Ten of these wheels guide and carry the two plastic tracks of a 2 kg indoor robot, so 20,000 are needed a year. Each turns at up to 200 rpm on a 19 × 6 mm ball bearing, fitted from the side away from the hull, whose inner ring is clamped against a 12 mm spacer that reaches in from the hull side; the track runs over the wheel at 37 mm diameter, between two rows of guide teeth 10.8 mm apart at their roots. The worst load is taken as 73 N, twice the track's pull, radial, on the idler, the foremost wheel, when a motor stalls, and the bearing must stay in place without extra parts.

At 20,000 a year a mould pays, and acetal runs well against a plastic track and stretches enough to hold a bearing by itself.

The tread is 10 mm wide, which leaves 0.4 mm to the guide teeth on each side. The bearing's seat is 18.8 mm, so the 19 mm ring is a press fit with 1.1% stretch. A bead of 18.4 mm at the mouth snaps over the ring's edge; passing it takes 3.3% for a moment. On the hull side a lip with a 16.6 mm bore stops the outer ring and clears the 12 mm spacer.

A solid wheel would sink and cool slowly. Pockets 7.5 mm deep are therefore cored from the hull side, leaving rim, hub and outer face about 2.5 mm thick, joined by six ribs of 1.3 mm. The tread has 0.8° of draft and the pockets 1°, so that the wheel leaves the mould.

The model, in FreeCAD:

```python
"""Road wheel. z = 0 is the outer face, and z runs toward the hull."""

import math
import FreeCAD as App
import Part
from FreeCAD import Vector

WHEEL_D, WHEEL_WIDE, WHEEL_WALL = 37, 10, 2.5
BEARING_D = 19
BEARING_WIDE = 6
WHEEL_SEAT, WHEEL_BEAD, WHEEL_BEAD_WIDE = 18.8, 18.4, 0.8  # the bearing is pressed in behind a bead
BEARING_FLOOR = WHEEL_WIDE - WHEEL_BEAD_WIDE - BEARING_WIDE

r, draft = WHEEL_D / 2, WHEEL_WIDE * math.tan(math.radians(0.8))
floor, hub, rim = WHEEL_WIDE - BEARING_FLOOR, BEARING_D / 2 + WHEEL_WALL, r - WHEEL_WALL


def pocket_outline(inset, z):
    """The outline at height z of the pocket between two spokes, drawn in by inset."""
    inner, outer, half = hub + inset, rim - inset, 1.3 / 2 + inset

    def at(radius, angle):
        return Vector(radius * math.cos(angle), radius * math.sin(angle), z)

    a, b = math.asin(half / inner), math.asin(half / outer)
    middle, end = math.radians(30), math.radians(60)
    return Part.Wire([
        Part.LineSegment(at(inner, a), at(outer, b)).toShape(),
        Part.Arc(at(outer, b), at(outer, middle), at(outer, end - b)).toShape(),
        Part.LineSegment(at(outer, end - b), at(inner, end - a)).toShape(),
        Part.Arc(at(inner, end - a), at(inner, middle), at(inner, a)).toShape(),
    ])


bead = [(WHEEL_SEAT / 2, WHEEL_BEAD_WIDE + 0.15), (WHEEL_BEAD / 2, WHEEL_BEAD_WIDE - 0.05), (WHEEL_BEAD / 2, WHEEL_BEAD_WIDE - 0.25), (BEARING_D / 2 + 0.1, 0)]
corners = [(r, 0), (r - draft, WHEEL_WIDE), (9.6, WHEEL_WIDE), (9.5, floor + 2), (8.35, floor + 2), (8.3, floor), (WHEEL_SEAT / 2, floor), *bead]
points = [Vector(x, 0, z) for x, z in corners]
profile = Part.Face(Part.makePolygon(points + points[:1]))
wheel = profile.revolve(Vector(0, 0, 0), Vector(0, 0, 1), 360)

# the tread's edge on the hull's side
edges = [e for e in wheel.Edges if e.BoundBox.ZMin > WHEEL_WIDE - 0.1 and e.BoundBox.XMax > rim]
wheel = wheel.makeFillet(0.5, edges)

# cored from the hull's side
depth = WHEEL_WIDE - WHEEL_WALL
pocket = Part.makeLoft([
    pocket_outline(0, WHEEL_WIDE),
    pocket_outline(depth * math.tan(math.radians(1)), WHEEL_WALL),
], True, True)
wheel = wheel.cut([pocket.rotated(Vector(0, 0, 0), Vector(0, 0, 1), 60 * k) for k in range(6)])

result = wheel
Part.show(result)
```
